A winch drum is a tube closed by two equal ends, which carry it on its shaft. The datum is the inner face of the end's flange; the tube stops 0.2 mm short of it, so that the hub meets the shaft's shoulder first.

- Tube: 210 mm outside, bored to 204 mm as far as 14 mm inside the datum; six M4 countersunk screws enter radially, 6 mm in, 60° apart.
- Shaft: 25 mm with an 8 × 7 × 25 mm key; its shoulder lies 28 mm inside the datum.
- The side plate's inner face lies 6 mm outside the datum.
- A 16 mm rod runs parallel to the shaft, 124 mm from its axis, past the drum's ends.
- Turns of 1.2 mm wire must not run off the drum.
- One wire enters the drum 3.25 mm inside the datum, midway between two screws; its ferrule needs room inside.
- Torque: 28 N m rated, 56 N m peak.
- Wet; 60 a year.

The end centres the tube, passes torque from the key, and stops the wire. It is turned from 6061 plate, so seat, bore and flange share one axis.

A 12 mm rim, 203.8 mm across, fits the tube's bore and takes the six M4 threads. The flange is 230 mm across, 10 mm above the drum, and clears the rod by about 1 mm. It is 3 mm thick and leaves 3 mm to the side plate.

The 48 mm hub reaches 28 mm in, to the shaft's shoulder, so the whole key bears. If one end took the 56 N m peak, the key would press with 4.5 kN on about 3 × 17 mm, or 88 MPa.

Six 52 mm windows take out about 0.5 kg and leave 10 mm spokes. The screws lie in line with the spokes. The 2.5 mm wire hole opens into a window, where the ferrule sits.

The part in CadQuery (millimetres):

```python
"""Drum end. z = 0 is the flange's inner face; the drum tube lies below and stops 0.2 short of it."""

import math
import cadquery as cq

PITCH = {2.5: 0.45, 3: 0.5, 4: 0.7, 5: 0.8, 6: 1.0, 8: 1.25, 10: 1.5, 12: 1.75, 16: 2.0}
CORE = {2.5: 2.05, 3: 2.5, 4: 3.3, 5: 4.2, 6: 5.0, 8: 6.8, 10: 8.5, 12: 10.2, 16: 14.0}  # tap drills
WIRE_D = 1.2
WIRE_PITCH = 1.5
TRAVEL = 30000
DRUM_D = 210
DRUM_LEN = 430
DRUM_FLANGE_D = 230
DRUM_LIP = 3
DRUM_SEAT_D, DRUM_RIM, DRUM_HUB_D, DRUM_HUB_LEN, DRUM_SCREW_IN = 204, 12, 48, 28, 6
SHAFT_D = 25
DRUM_WINDOW_D, DRUM_WINDOW_R = 52, 62
SHEAVE_R = 20
OUTLET_R = 181
TURN_LEN = math.pi * (DRUM_D + WIRE_D)
STROKE = TRAVEL / TURN_LEN * WIRE_PITCH
CARRIAGE_Y = -round(STROKE / 2)  # the drum is full
BAY_Y = round((OUTLET_R + SHEAVE_R) * math.sin(math.radians(60)))
UP = (0, 0, 1)


def radial(r, angle, z):
    """A workplane at radius r that faces outward."""
    c, s = math.cos(math.radians(angle)), math.sin(math.radians(angle))
    return cq.Workplane(cq.Plane(origin=(r * c, r * s, z), xDir=UP, normal=(c, s, 0)))


def tapped(place, size, depth):
    """Blind metric threads, drilled three pitches deeper."""
    thread = place.circle(size / 2).extrude(-depth)
    core = place.circle(CORE[size] / 2).extrude(-(depth + 3 * PITCH[size]))
    return thread.union(core)


DRUM_SCREW_ANGLES = [30 + 60 * k for k in range(6)]
DRUM_RIM_R = DRUM_SEAT_D / 2 - 0.1
ANCHOR_Y = [k * BAY_Y - CARRIAGE_Y + 2.5 * WIRE_PITCH for k in (-1, 0, 1)]  # where the wires enter the drum, after two and a half dead turns

rim, bore, flange = DRUM_RIM_R, SHAFT_D / 2 + 0.025, DRUM_FLANGE_D / 2
piece = (
    cq.Workplane("XZ")
    .polyline([(bore, -DRUM_HUB_LEN), (DRUM_HUB_D / 2, -DRUM_HUB_LEN), (DRUM_HUB_D / 2, -DRUM_RIM), (rim - 1, -DRUM_RIM), (rim, 1 - DRUM_RIM), (rim, 0),
               (flange, 0), (flange, DRUM_LIP), (bore, DRUM_LIP)])
    .close()
    .revolve(360, (0, 0), (0, 1))
)

windows = (
    cq.Workplane("XY", origin=(0, 0, DRUM_LIP))
    .polarArray(DRUM_WINDOW_R, 0, 360, 6)
    .circle(DRUM_WINDOW_D / 2)
    .extrude(-(DRUM_LIP + DRUM_RIM))
)
piece = piece.cut(windows)

anchor = radial(rim, 0, ANCHOR_Y[2] - DRUM_LEN / 2).circle(2.5 / 2).extrude(-15)
piece = piece.cut(anchor)

keyway = cq.Workplane("XY", origin=(0, 0, -DRUM_HUB_LEN)).box(
    bore + 3.3, 2 * 4.02, DRUM_HUB_LEN + DRUM_LIP, centered=(False, True, False)
)
piece = piece.cut(keyway)

for a in DRUM_SCREW_ANGLES:
    piece = piece.cut(tapped(radial(rim, a, -DRUM_SCREW_IN), 4, 11))

result = piece
```
